We need the fixed iron of a small eight-pole exciter at the end of a generator's shaft. Its field is chopped by a regulator at 200 Hz.

Dimensions are from the shaft's axis and the exciter's middle plane.

- Inside turns an armature of 238 mm diameter, 80 mm long, at 1,000 rpm. Leave an air gap of 1 mm.
- Outside is an iron frame with a 360 mm bore and a 4 mm high shoulder at one end. The core must sit tight in it without screws.
- Each pole carries a coil of 1,080 ampere-turns, which needs 14 mm on each side of the pole and 28 mm radially. The coils must not slip inward.
- Every second pole holds a magnet of 4 × 10 × 80 mm in its face, for the first voltage at start.

30 a year.

Because the field current is chopped, solid iron would heat up. The core is a stack of M400-50A sheets, 80 mm long like the armature. At 30 a year the sheets are laser-cut, then stacked and welded.

The outside is 360.09 mm, a tight fit in the frame. Laser cutting and stacking hold only about 0.1 mm, as much as the whole 0.09 mm of interference. So the sheets are cut 1 mm larger in outside diameter, and the welded stack is centred on its bore and turned to size. The yoke is 18 mm thick. Each pole is 36 mm wide and sends half its flux each way, so pole and yoke work at the same density.

The pole shoes are 64 mm wide, the pole plus 14 mm on both sides, and so hold the coils from slipping inward. They begin at radius 128, which leaves 34 mm up to the yoke for the 28 mm coil. The bore is 240 mm and gives the 1 mm gap.

Four shoes have a pocket 4 mm deep and 10.2 mm wide for the magnets, whose faces end level with the bore at its middle.

The model, in CadQuery:

```python
"""Exciter field core."""

import cadquery as cq

SHRINK = 0.09
EXCITER_L = 80
EXCITER_R = 180
EXCITER_BORE_R = 120
EXCITER_POLES = 8
EXCITER_POLE_W = 36
EXCITER_MAGNET = (4, 10)  # one in the face of each north pole: they give a tenth of the voltage, from which the regulator starts

core = (
    cq.Workplane("XY")
    .circle(EXCITER_R + SHRINK / 2)
    .circle(EXCITER_R - 18)
    .extrude(EXCITER_L / 2, both=True)
)

poles = (
    cq.Workplane("XY")
    .polarArray(EXCITER_BORE_R + 8, 0, 360, EXCITER_POLES)
    .rect(40, EXCITER_POLE_W, centered=(False, True))
    .extrude(EXCITER_L / 2, both=True)
)
shoes = (
    cq.Workplane("XY")
    .polarArray(EXCITER_BORE_R, 0, 360, EXCITER_POLES)
    .rect(16, EXCITER_POLE_W + 28)
    .extrude(EXCITER_L / 2, both=True)
)
bore = cq.Workplane("XY").circle(EXCITER_BORE_R).extrude(EXCITER_L / 2, both=True)
magnets = (
    cq.Workplane("XY")
    .polarArray(EXCITER_BORE_R, 0, 360, EXCITER_POLES // 2)
    .rect(2 * EXCITER_MAGNET[0], EXCITER_MAGNET[1] + 0.2)
    .extrude(EXCITER_L / 2, both=True)
)

result = core.union(poles).union(shoes).cut(bore).cut(magnets)
```
